Conduits enter an outdoor terminal box through its floor, which fits in a shell 463 x 283 mm inside and lies 38 mm above the shell's foot. It must offer four places for 2-1/2 to 4 in trade sizes and others down to 1/2 in, opened on site with hand tools, and let out any rain that gets in while keeping it from running forward under the cover. Measured from the middle (x across, y forward), a seal bracket sits under it on 4.8 mm rivets at x ±11, y 129.5, and two wall brackets share 4.8 mm rivets with it through the back wall at x ±184.5, 18 mm below its top; 3,000 are made a year.

Four 4 in knockouts of 117.9 mm add up to 472 mm, more than the floor's width, so I stagger them: two towards the front at x ±150 and two towards the back at x ±70. Over 20 mm of metal stays between them. Each holds concentric rings for 3-1/2, 3 and 2-1/2 in; smaller knockouts fill the space between and the back corners.

The sheet is 1.5 mm galvanised DX51D. A laser slits each ring, leaving three ties. The innermost slug's ties are 1.2 mm wide and the rings' 2.5 mm, so the slug gives way first. Midway between the ties, 2 mm holes take a pick.

Flanges 32 mm deep point down at the sides and back, for welding and for the wall brackets' rivets. The front edge stands up 20 mm as a sill, and water leaves through 6 mm gaps at the corners.

The model, in FreeCAD:

```python
"""Floor. Origin: middle of the top. Three flanges point down; the front one stands up as a sill."""

import FreeCAD as App
import Part
from FreeCAD import Vector

SHEET, BEND_R = 1.5, 1.5  # 16 gauge for the whole enclosure, and its inside bend radius
RIVET_HOLE = 5
BODY_W = 466
BODY_D = 286
FLOOR_Z, FLOOR_FLANGE, SILL, DRAIN = 38, 32, 20, 6  # raised floor with drain gaps at its corners
FLOOR_W, FLOOR_D = BODY_W - 2 * SHEET, BODY_D - 2 * SHEET
CONDUIT = {"1/2": 22.2, "3/4": 28.2, "1-1/2": 50.4, "2": 62.7, "2-1/2": 75.4, "3": 91.3, "3-1/2": 104.7, "4": 117.9}
KNOCKOUTS = {("4", "3-1/2", "3", "2-1/2"): [(-150, 46), (-70, -68), (70, -68), (150, 46)],
             ("2", "1-1/2"): [(0, 50)], ("3/4", "1/2"): [(-185, -85), (185, -85)]}
SLIT, TIES, SLUG_TIE, RING_TIE = 0.15, 3, 1.2, 2.5  # each is slit right through and hangs on ties, the slug on the weakest
PRY_D = 2  # a hole in the middle of each slit, for a pick to lift the ring by
COVER_Y = BODY_D + SHEET
SEAL_RIVETS = [(-11, -15), (11, -15)]
BRACKET_X = 184.5
FOOT_Z = 20
FOOT_PIVOTS = [(s * BRACKET_X, FOOT_Z) for s in (-1, 1)]


def knockout_rings(sizes):
    """Radius, width of the ties and angle of the first tie of each slit, from the outermost."""
    return [(CONDUIT[size] / 2, SLUG_TIE if size == sizes[-1] else RING_TIE, n * 180 / TIES) for n, size in enumerate(sizes)]


def knockout_slit(radius, tie, angle):
    origin, axis = Vector(0, 0, 0), Vector(0, 0, 1)
    bottom = Vector(0, 0, -SHEET)
    tie_box = Part.makeBox(SHEET, tie, SHEET, Vector(radius - SHEET / 2, -tie / 2, -SHEET))
    pry = Part.makeCylinder(PRY_D / 2, SHEET, Vector(radius - PRY_D / 2 - SLIT / 2, 0, -SHEET))
    ties = [tie_box.rotated(origin, axis, n * 360 / TIES) for n in range(TIES)]
    pries = [pry.rotated(origin, axis, (2 * n + 1) * 180 / TIES) for n in range(TIES)]
    ring = Part.makeCylinder(radius, SHEET, bottom).cut(Part.makeCylinder(radius - SLIT, SHEET, bottom))
    return ring.cut(ties).fuse(pries).removeSplitter().rotated(origin, axis, angle)


def bent_section(points, left, right):
    """Face of a sheet with two bends, from its 12 corners and the centres of the bends."""
    bends = {1: left, 3: right, 7: right, 9: left}
    edges = []
    for n, start in enumerate(points):
        end = points[(n + 1) % len(points)]
        if n in bends:
            centre = bends[n]
            middle = centre + (start + end - centre * 2).normalize() * (start - centre).Length
            edges.append(Part.Arc(start, middle, end).toShape())
        else:
            edges.append(Part.LineSegment(start, end).toShape())
    return Part.Face(Part.Wire(edges))


x, y = FLOOR_W / 2, FLOOR_D / 2
outer_r = BEND_R + SHEET

# top with the two side flanges
end_y = -(y - DRAIN)
sides = bent_section(
    [
        Vector(-x, end_y, -FLOOR_FLANGE),
        Vector(-x, end_y, -outer_r),
        Vector(-x + outer_r, end_y, 0),
        Vector(x - outer_r, end_y, 0),
        Vector(x, end_y, -outer_r),
        Vector(x, end_y, -FLOOR_FLANGE),
        Vector(x - SHEET, end_y, -FLOOR_FLANGE),
        Vector(x - SHEET, end_y, -outer_r),
        Vector(x - outer_r, end_y, -SHEET),
        Vector(-x + outer_r, end_y, -SHEET),
        Vector(-x + SHEET, end_y, -outer_r),
        Vector(-x + SHEET, end_y, -FLOOR_FLANGE),
    ],
    Vector(-x + outer_r, end_y, -outer_r),
    Vector(x - outer_r, end_y, -outer_r),
).extrude(Vector(0, 2 * (y - DRAIN), 0))

# top with the back flange and the sill
end_x = -(x - DRAIN)
back_and_sill = bent_section(
    [
        Vector(end_x, -y, -FLOOR_FLANGE),
        Vector(end_x, -y, -outer_r),
        Vector(end_x, -y + outer_r, 0),
        Vector(end_x, y - outer_r, 0),
        Vector(end_x, y - SHEET, BEND_R),
        Vector(end_x, y - SHEET, SILL),
        Vector(end_x, y, SILL),
        Vector(end_x, y, BEND_R),
        Vector(end_x, y - outer_r, -SHEET),
        Vector(end_x, -y + outer_r, -SHEET),
        Vector(end_x, -y + SHEET, -outer_r),
        Vector(end_x, -y + SHEET, -FLOOR_FLANGE),
    ],
    Vector(end_x, -y + outer_r, -outer_r),
    Vector(end_x, y - outer_r, BEND_R),
).extrude(Vector(2 * (x - DRAIN), 0, 0))

floor = sides.fuse(back_and_sill).removeSplitter()

for sizes, places in KNOCKOUTS.items():
    for radius, tie, angle in knockout_rings(sizes):
        slit = knockout_slit(radius, tie, angle)
        for px, py in places:
            floor = floor.cut(slit.translated(Vector(px, py, 0)))

for px, py in SEAL_RIVETS:
    floor = floor.cut(Part.makeCylinder(RIVET_HOLE / 2, SHEET, Vector(px, COVER_Y + py - BODY_D / 2, -SHEET)))
for px, pz in FOOT_PIVOTS:
    floor = floor.cut(
        Part.makeCylinder(RIVET_HOLE / 2, SHEET, Vector(px, -FLOOR_D / 2, pz - FLOOR_Z), Vector(0, 1, 0))
    )

result = floor
Part.show(result)
```
